- Job: join the plus of one AA cell to the minus of its neighbour at the end of a battery bay. A coil spring of 6 mm diameter is soldered on at the minus side.
- Datum: bay roof's underside, midway between the two cells. Cell centres lie 7.5 mm to each side and 7.5 mm below the roof.
- Bay: moulded plastic, 15 mm high. Its end wall falls back at 25 degrees over the lowest 3.3 mm, where cells are pushed in.
- Roof: 2 mm thick, with a slot of 4.3 x 1 mm over each cell centre.
- A plastic shoulder beside the plus cell starts 3.5 mm outward from that cell's centre.
- Load: 7 N from each cell's spring; up to 0.95 A.
- Damp air, 2 to 42 °C.
- 6,000 a year, three in each unit.

Six thousand alike pieces a year suit a stamping tool. The strip is DC01 steel, 0.46 mm thick: soft enough to fold sharply and easy to solder to. Nickel plating keeps the contact face clean in damp air.

The plate is 21.6 mm wide, so it reaches 3.3 mm past each cell centre and stays 0.2 mm clear of the shoulder.

Two tabs, 4 mm wide, pass up through the roof's slots and are folded flat on top with a 0.5 mm inside radius. They hold the contact without screws or glue.

At the bottom a 3 mm lip bends back 25 degrees on to the bay's sloping wall. A cell pushed in from below therefore slides over a smooth bend and never meets the sheet's edge.

The part in build123d (millimetres):

```python
"""Bridge contact. The origin lies on the face toward the cells, midway between them and 7.5 below the bay roof's underside; y points up, z toward the end wall."""

from build123d import *

PLATE_T = 2
BAY_H = 15
CELL_PITCH = 15
CONTACT_T, CONTACT_W, TAB_W, TAB_L, TAB_R = 0.46, 6.6, 4, 2.5, 0.5
RAMP_H = 3.3
RAMP_ANGLE = 25
LIP_L = 3
LIP_Y = BAY_H / 2 - RAMP_H


def contact_outline(cells, lip, tab):
    """A plate across the end of one cell or two, with a lip of that length below and a tab over each cell."""
    with BuildSketch() as outline, Locations((0, BAY_H / 2)):
        RectangleRounded(CONTACT_W + (cells - 1) * CELL_PITCH, BAY_H - RAMP_H + lip, 0.5, align=(Align.CENTER, Align.MAX))
        with GridLocations(CELL_PITCH, 0, cells, 1):
            Rectangle(TAB_W, tab, align=(Align.CENTER, Align.MIN))
    return outline.sketch


def contact_blank(cells, tab):
    """The lip is bent back onto the bay's ramp, so that a cell meets no edge on its way in."""
    bend = Axis((0, -LIP_Y, CONTACT_T + TAB_R), (-1, 0, 0))
    lip, flat = split(extrude(contact_outline(cells, LIP_L, tab), CONTACT_T), Plane.XZ.offset(LIP_Y), Keep.BOTH).solids().sort_by(Axis.Y)
    with BuildPart() as blank:
        add(flat)
        revolve(flat.faces().sort_by(Axis.Y)[0], bend, RAMP_ANGLE)
        add(lip.rotate(bend, RAMP_ANGLE))
    return blank.part


cells = 2

fold, blank = (BAY_H / 2 + PLATE_T - TAB_R, -TAB_R), contact_blank(cells, PLATE_T - TAB_R)
with BuildPart() as plate:
    add(blank)
    with BuildSketch(Plane.YZ, mode=Mode.PRIVATE) as side, Locations(fold):
        Circle(TAB_R + CONTACT_T, arc_size=90, align=Align.MIN)
        Circle(TAB_R, mode=Mode.SUBTRACT)
        with Locations((TAB_R, -TAB_L)):
            Rectangle(CONTACT_T, TAB_L, align=Align.MIN)
    with GridLocations(CELL_PITCH, 0, cells, 1):
        add(extrude(side.sketch, TAB_W / 2, both=True, mode=Mode.PRIVATE))

result = plate.part
```
